- Carries a gearbox's last wheel and the customer's load. Datum: the mounting face, positive outward.
- Outside: 6 mm (+0/-0.02), ending at +21, with a flat 12 mm long and 5.5 mm across (+0/-0.12).
- Main bushing: bore 6.02, from -6.5 to +6.
- Tail bush: bore 2.98, from -21 to -23.9; its front face takes thrust, with 0.1 mm of play.
- Gear wheel: hardened, 4 mm thick, front face at -7.1. Its D hole is 5.0 mm across, 4.4 over the flat. It must be driven, centred and kept from sliding.
- Shim: 12 mm across and 0.5 mm thick, on the shaft between the wheel and the main bushing, with 0.1 mm of play.
- Room round the shaft's axis behind the wheel: 4.7 mm radius down to -18, then 3.7.
- Loads: 0.39 N m for good, 1.78 in a stall, both ways; 39 N sideways at +15.
- Bare hands and room air; 200,000 a year.

The end is handled and stays bare, so I use stainless 420, turned from both ends. The running length is ground to 5.98–5.99 mm. The outer flat is milled to 5.44 ± 0.05.

The wheel goes on from the tail and stops on the shoulder at -7.1. Its seat is knurled to 5.08 mm, so the soft knurl gives in the hard hole and centres the wheel, while a flat 4.4 mm high drives it. That flat runs the whole length of the 4.9 mm tail; otherwise the D hole couldn't pass. Taking only a 4.4 mm round at the seat, a stall's 1.78 N m gives 106 MPa in shear.

A retaining ring's groove lies behind the seat, which is 4.2 mm long for a 4 mm wheel, so the ring always goes in. The ring is drawn 9 mm across, 0.2 mm clear of the next gear; the standard allows 9.3 mm, which leaves 0.05.

The 2.94 mm journal has 0.04 mm of play, and its shoulder takes the thrust.

CAD program (CadQuery, mm):

```python
"""Output shaft. z = 0 lies in the mounting face. The wheel's seat is knurled and has a flat; the end is the usual 6 mm D shaft."""

import cadquery as cq

DEEP_PRESS = 0.08  # the knurl's interference in the wheel's hole, on the diameter
LEAD_IN = 0.3
GEARBOX_L = 24
BASE_T = 2
BASE_TOP = BASE_T - GEARBOX_L
OUTPUT_W = 4
OUTPUT_Z = -11.1  # with the shim, this leaves the output 0.2 of end play
SHAFT_D, SHAFT_OUT, SHAFT_CHAMFER = 5.98, 21, 0.4
FLAT_L = 12
FLAT_ACROSS = 5.44
SEAT_D, SEAT_L, TAIL_D = 5, 4.2, 4.9  # the seat is longer than the widest wheel, so that the clip always goes in
SEAT_ACROSS = 4.4  # the flat that drives the wheel's D hole
JOURNAL_D, JOURNAL_L = 2.94, 2.8  # the tail bush's bore is 2.98 once it is pressed in
CLIP_GROOVE_D = 4
CLIP_GROOVE_W = 0.75
TAIL_FLANGE_T = 1
END_PLAY = 0.1
JOURNAL_Z = BASE_TOP + TAIL_FLANGE_T + END_PLAY
SHOULDER_Z = OUTPUT_Z + OUTPUT_W
SEAT_Z = SHOULDER_Z - SEAT_L


r, seat, tail, journal = SHAFT_D / 2, (SEAT_D + DEEP_PRESS) / 2, TAIL_D / 2, JOURNAL_D / 2
end, groove = JOURNAL_Z - JOURNAL_L, SEAT_Z - CLIP_GROOVE_W
shaft = (
    cq.Workplane("XZ")
    .polyline([(0, end), (journal - LEAD_IN, end), (journal, end + LEAD_IN), (journal, JOURNAL_Z), (tail - LEAD_IN, JOURNAL_Z), (tail, JOURNAL_Z + LEAD_IN),
               (tail, groove), (CLIP_GROOVE_D / 2, groove), (CLIP_GROOVE_D / 2, SEAT_Z), (seat, SEAT_Z), (seat, SHOULDER_Z), (r, SHOULDER_Z),
               (r, SHAFT_OUT - SHAFT_CHAMFER), (r - SHAFT_CHAMFER, SHAFT_OUT), (0, SHAFT_OUT)])
    .close()
    .revolve(360, (0, 0), (0, 1))
)
end_flat = cq.Workplane("XY", origin=(FLAT_ACROSS - r, 0, SHAFT_OUT - FLAT_L)).box(SHAFT_D, SHAFT_D, FLAT_L, centered=(False, True, False))
seat_flat = cq.Workplane("XY", origin=(SEAT_ACROSS - SEAT_D / 2, 0, end)).box(SHAFT_D, SHAFT_D, SHOULDER_Z - end, centered=(False, True, False))

result = shaft.cut(end_flat).cut(seat_flat)
```
